Staff change a plug-in network module from the front of a rack power switch. We need the enclosure behind its opening, which keeps their hands off 230 V parts while the module is out.

Datum: middle of the opening, case front face, case underside; x/y/z in mm.
- Case: the opening's jambs stand at x ±78.3, the front wall's back at y 1.2, the floor's top at z 1.2. M3 screws come up through the floor at x ±38, y 36. The case is earthed, and powder coated.
- Module: its faceplate, 154.4 wide, seats at y 1.2 with M3 screws at x ±73.3, z 20.5. Its top flange fills z 41.7 to 42.9, back to y 23.4. The rest is 136.6 wide and reaches y 26.6.
- Connector: a nose 30.3 x 6 comes through from behind at x -18.75, z 12.1; its key reaches z 15.9.
- A circuit board starts at y 29.5, z 8.
- A cable is tied down above the module at x -50, y 13.5.

Plugging in takes an estimated 20 N. Indoors; 4,000 units a year.

The bay has to close the space behind the opening, yet let the module slide in and a connector through. It is one piece of 1 mm DC01 steel, punched, folded and powder coated. Roof and sides fold forward from the back wall, and a 14 mm foot folds backward under the circuit board, where the floor screws reach it.

The back wall stands at y 27, 0.4 mm behind the module's deepest point. The roof clears the module's flange by 0.6 mm, and the sides end 0.6 mm below that flange. The slots left at the folded corners are under 3 mm, far too narrow for a finger.

Each side ends in a tab turned inward, with a 4.2 mm hole for a clinched M3 nut. The tabs stop the faceplate and hold its screws. They stand 137.6 mm apart, so the module's body passes with 0.5 mm a side.

The window is 32.5 x 9 mm: the nose passes with 1.1 mm at each end, and a 12 mm finger doesn't. A bridge lanced up from the roof takes the cable tie.

Staff can touch this steel while the module is out, so it must be earthed in case a 230 V wire comes loose behind it. Coated all over, it would be insulated from the case. The four nuts, two in the tabs and two in the foot, are therefore pressed into bare steel ahead of the coating, and their threads are masked. The case's designer is asked to keep the two countersinks for the floor screws, 6 mm across, free of coat. The screws then earth the bay; the path to the case may have 0.1 ohm at most, which is still to be measured.

CAD program (OpenSCAD, mm):

```openscad
// Bay.

$fn = 96;
eps = 0.01;

SHEET = 1.2;  // thickness of the case's steel and the faceplate's
BEND = 0.8;  // inside bend radius
MITRE = 0.2;
FOLD_PLAY = 0.3;  // a side, for two coats and the scatter of the bends
CLINCH_HOLE = 4.2;  // the nuts go in before the coating, with their threads masked, so that the floor screws earth the bay
MODULE_X = 123.75;
OPENING = 78.3;
FACEPLATE_Z = [0.3, 42.9];
MODULE_SCREWS = [for (way = [-1, 1]) [way * 73.3, 20.5]];
CARRIER = 68.3;
BAY_SHEET = 1;
BAY_DEPTH = 27;
BAY_FOOT = 14;
BAY_RELIEF = 2.4;
BAY_HALF = OPENING - FOLD_PLAY;
BAY_TAB = CARRIER + 0.5;  // the module passes between the tabs
BAY_WINDOW = [32.5, 9];
BAY_WINDOW_Z = 12.7;
BAY_ROOF = FACEPLATE_Z[1] + 0.6;
BAY_SIDES = [SHEET + BAY_RELIEF, FACEPLATE_Z[1] - SHEET - 0.6];
TIE_BRIDGE = [18, 4, 3];  // length, width and height of a lanced bridge
ROOF_TIE = [-50, 13.5];  // the one on the bay
BAY_SCREWS = [for (way = [-1, 1]) [way * 38, 36]];
DOCK_X = 105;

mid = BAY_SHEET / 2;
back = BAY_DEPTH + mid;
roof = BAY_ROOF;
foot = SHEET + mid;

function unit(v) = v / norm(v);
function left_of(v) = [-v[1], v[0]];

// One bend of a sheet's edge, as an arc from heading a to heading b; side is 1 for the left edge, -1 for the right one.
function bend(point, a, b, thick, radius, side) =
    let (
        turn = atan2(cross(a, b), a * b),
        way = sign(turn),
        middle = radius + thick / 2,
        centre = point + left_of(a + b) * way * middle / (1 + a * b),
        r = middle - way * side * thick / 2,
        start = atan2(a[1], a[0]),
        steps = ceil($fn * abs(turn) / 360)
    )
    [for (i = [0 : steps])
        let (heading = start + turn * i / steps)
        centre + way * r * [sin(heading), -cos(heading)]];

function edge(points, thick, radius, side) =
    let (
        last = len(points) - 1,
        ways = [for (i = [0 : last - 1]) unit(points[i + 1] - points[i])]
    )
    concat(
        [points[0] + left_of(ways[0]) * side * thick / 2],
        [for (i = [1 : last - 1]) each bend(points[i], ways[i - 1], ways[i], thick, radius, side)],
        [points[last] + left_of(ways[last - 1]) * side * thick / 2]
    );

// The section of a bent sheet whose middle runs through the points; radius is the inside one.
module strip(points, thick, radius) {
    left = edge(points, thick, radius, 1);
    right = edge(points, thick, radius, -1);
    polygon(concat(right, [for (i = [len(left) - 1 : -1 : 0]) left[i]]));
}

// A strap lanced up from a sheet whose underside lies at z, for a cable tie. The sheet is the child.
module lanced_bridge(x, y, z, thick, size = TIE_BRIDGE) {
    far = size[0] / 2;
    width = size[1];
    high = size[2];
    hump = [[-far - 2, 0], [-far, 0], [-far + high, high], [far - high, high], [far, 0], [far + 2, 0]];
    difference() {
        children();
        translate([x - far - 1, y - width / 2, z - eps])
            cube([2 * far + 2, width, thick + 2 * eps]);
    }
    translate([x, y, z + thick / 2])
        rotate([90, 0, 0])
            linear_extrude(height = width, center = true)
                strip(hump, thick, 0.3);
}

module folded_sheet() {
    // back wall with its roof and foot
    rotate([90, 0, 90])
        linear_extrude(height = 2 * (BAY_HALF - BAY_RELIEF), center = true)
            strip([[SHEET + MITRE, roof + mid], [back, roof + mid], [back, foot], [BAY_DEPTH + BAY_FOOT, foot]], BAY_SHEET, BEND);

    // side walls with the tabs that the module is screwed to
    side = [[BAY_TAB, SHEET + mid], [BAY_HALF - mid, SHEET + mid], [BAY_HALF - mid, back]];
    translate([0, 0, BAY_SIDES[0]])
        linear_extrude(height = BAY_SIDES[1] - BAY_SIDES[0])
            strip(concat(side, [for (i = [2 : -1 : 0]) [-side[i][0], side[i][1]]]), BAY_SHEET, BEND);
}

module bay() {
    lanced_bridge(ROOF_TIE[0], ROOF_TIE[1], roof, BAY_SHEET)
        difference() {
            folded_sheet();

            for (p = MODULE_SCREWS)
                translate([p[0], SHEET + mid, p[1]])
                    rotate([90, 0, 0])
                        cylinder(d = CLINCH_HOLE, h = BAY_SHEET + 2 * eps, center = true);

            translate([DOCK_X - MODULE_X, back, BAY_WINDOW_Z])
                cube([BAY_WINDOW[0], BAY_SHEET + 2 * eps, BAY_WINDOW[1]], center = true);

            for (p = BAY_SCREWS)
                translate([p[0], p[1], SHEET - eps])
                    cylinder(d = CLINCH_HOLE, h = BAY_SHEET + 2 * eps);
        }
}

bay();
```
